This plate holds the roller switch that stops a folding machine's apron at the set angle. Heights are from the plate's lower end.
- Below it is a bracket, a 6 mm plate at right angles to this one. It meets the inner face in two places, from 0 to 8 mm and from 84 to 138 mm up.
- The switch lies against the inner face. Its body is 28 mm high, with two M5 threads at a height of 176 mm, one 20 mm in front of the bracket's front face and one 2 mm behind it.
- A pin on the apron's dial arm pushes the roller downward and forward, parallel to this plate's face and 28.5 mm from its inner face. If the switch gives way by 1 mm, the fold is 0.6 degrees off.
- The switch must be replaceable with the bracket in place.
- Dry, dusty workshop; 150 pieces a year.

The switch sits mostly in front of the bracket that carries it, so the plate is a column with a short arm at the top. It is laser cut from 6 mm S355 and welded to the bracket; the switch's holes are drilled in a jig.

The column is 40 mm wide and 191 mm high, with its front edge in line with the bracket's front face. The pin's push runs parallel to the plate, so it meets the 40 mm width; but it runs 31.5 mm from the middle of the plate's thickness, so it also bends and twists the 6 mm. The upper weld ends at 138 mm, which leaves only 38 mm free below the switch's screws. Even 50 N, far more than such a switch needs, puts 50 x 31.5 = 1575 N mm on this length, and the bend and twist together move the roller by about 0.02 mm, or 0.01 degrees of fold.

The arm is 30 mm high, enough to back the switch's 28 mm body. It reaches 30 mm forward, 10 mm past the front screw. Two 5.5 mm holes let M5 screws in from outside, so the switch comes off without touching the bracket. The column's lower rear corner is rounded to 8 mm.

The model, in build123d:

```python
"""Switch upright. x = 0 is the inner face, y runs to the rear and z up.

The origin lies 176 mm above the plate's lower end and 86 mm in front of the bracket's front face.
"""

from build123d import *

SWITCH_Y = 108
SWITCH_Z = 845
SWITCH_SCREWS = (66, 88)
BRACKET_Y, BRACKET_Z, BRACKET_T = 194, 675, 6
X = Vector(1, 0, 0)
Y = Vector(0, 1, 0)
Z = Vector(0, 0, 1)


def aim(at, way):
    """A place whose z points along way."""
    return Plane(at, z_dir=way).location


CUT = Mode.SUBTRACT
ON_BASE = (Align.CENTER, Align.CENTER, Align.MIN)
CLEAR = {4: 4.5, 5: 5.5, 6: 6.6, 8: 9, 10: 11, 12: 13.5, 16: 18}


def prism(axis, corners, start, end, rounds=(), mode=Mode.ADD):
    """Extrudes an outline of corners (u, v) or (u, v, radius), with circles (u, v, radius) added, along "x", "y" or "z"."""
    plane, along = {"x": (Plane.YZ.offset(start), X), "y": (Plane.XZ.offset(-start), Y), "z": (Plane.XY.offset(start), Z)}[axis]
    points = [c[:2] for c in corners]
    if sum(a[0] * b[1] - a[1] * b[0] for a, b in zip(points, points[1:] + points[:1])) < 0:
        points.reverse()
    with BuildSketch(plane) as outline:
        if points:
            Polygon(*points, align=None)
        for u, v, radius in (c for c in corners if len(c) == 3):
            fillet(outline.vertices().sort_by_distance((u, v, 0))[0], radius)
        for u, v, radius in rounds:
            with Locations((u, v)):
                Circle(radius)
    extrude(outline.sketch, end - start, dir=along, mode=mode)


def boss(places, along, d, length, mode=Mode.ADD):
    with Locations(*[aim(p, along) for p in places]):
        Cylinder(d / 2, length, align=ON_BASE, mode=mode)


def drill(places, along, d, depth, blind=False, counterbore=None, countersink=None):
    boss(places, along, d, depth, CUT)
    if blind:
        with Locations(*[aim(Vector(p) + along * depth, along) for p in places]):
            Cone(d / 2, 0, 0.3 * d, align=ON_BASE, mode=CUT)
    if counterbore:
        boss(places, along, *counterbore, CUT)
    if countersink:
        with Locations(*[aim(p, along) for p in places]):
            Cone(countersink / 2, d / 2, (countersink - d) / 2, align=ON_BASE, mode=CUT)


front, low = BRACKET_Y - SWITCH_Y, BRACKET_Z - SWITCH_Z - 6
with BuildPart() as piece:
    prism("x", [(front, low), (front + 40, low, 8), (front + 40, 15), (56, 15), (56, -15), (front, -15)], 0, BRACKET_T)
    drill([(0, y, 0) for y in SWITCH_SCREWS], X, CLEAR[5], BRACKET_T)

result = piece.part
```
